Each finger of a robot's parallel gripper needs a gripping surface that keeps a smooth object of up to 3 kg from slipping; a robot has four fingers, and 80 of these surfaces are needed a year. The surface sits on the flat front of a nylon finger: measured from the middle of its root edge, that front is 26 mm wide at the root, 25 mm at 57 mm and 16 mm at the tip, 112 mm out, where the corners have a radius of 4 mm. The opposite finger carries the same surface, the two close on each other as the gripper's end stop with the finger fronts 3 mm apart, and each is pressed with 118 N, or 132 N at the motor's peak, in a dry laboratory.

Two surfaces pressed with 118 N carry 3 kg if friction exceeds 29.4 / (2 x 118) = 0.12. Rubber gives several times that on dry, smooth objects, and it also softens the contact when the empty gripper shuts.

The 3 mm between the finger fronts is shared equally, so the pad is 1.5 mm thick. It is a flat piece of sheet, and its plain back leaves the whole area for adhesive.

The outline follows the finger 0.5 mm inside its sides and tip, so a pad placed slightly off doesn't overhang and peel. It starts 2 mm from the root and is 109.5 mm long, 25 mm wide at the root end and 15 mm at the tip, with 4 mm corners there. Over this area of about 2,400 mm², 118 N is only 0.05 MPa.

A laser cuts the tapered outline straight from sheet. Eighty pads a year don't justify a cutting die or a mould.

The model, in CadQuery:

```python
"""Finger pad. The middle of the finger's root edge is at (0, 1.5, 223) and z runs toward the tip. The glued back is y = 1.5 and the gripping face y = 0."""

import cadquery as cq

FINGER_Z = 223
FINGER_TIP = 335
PAD_T = 1.5

inset = 0.5
corners = [(13 - inset, FINGER_Z + 4 * inset), (12.5 - inset, 280), (8 - inset, FINGER_TIP - inset)]

result = (
    cq.Workplane("XZ", origin=(0, PAD_T, 0))
    .polyline(corners + [(-x, z) for x, z in reversed(corners)])
    .close()
    .extrude(PAD_T)
    .edges("|Y")
    .edges(">Z")
    .fillet(4)
)
```
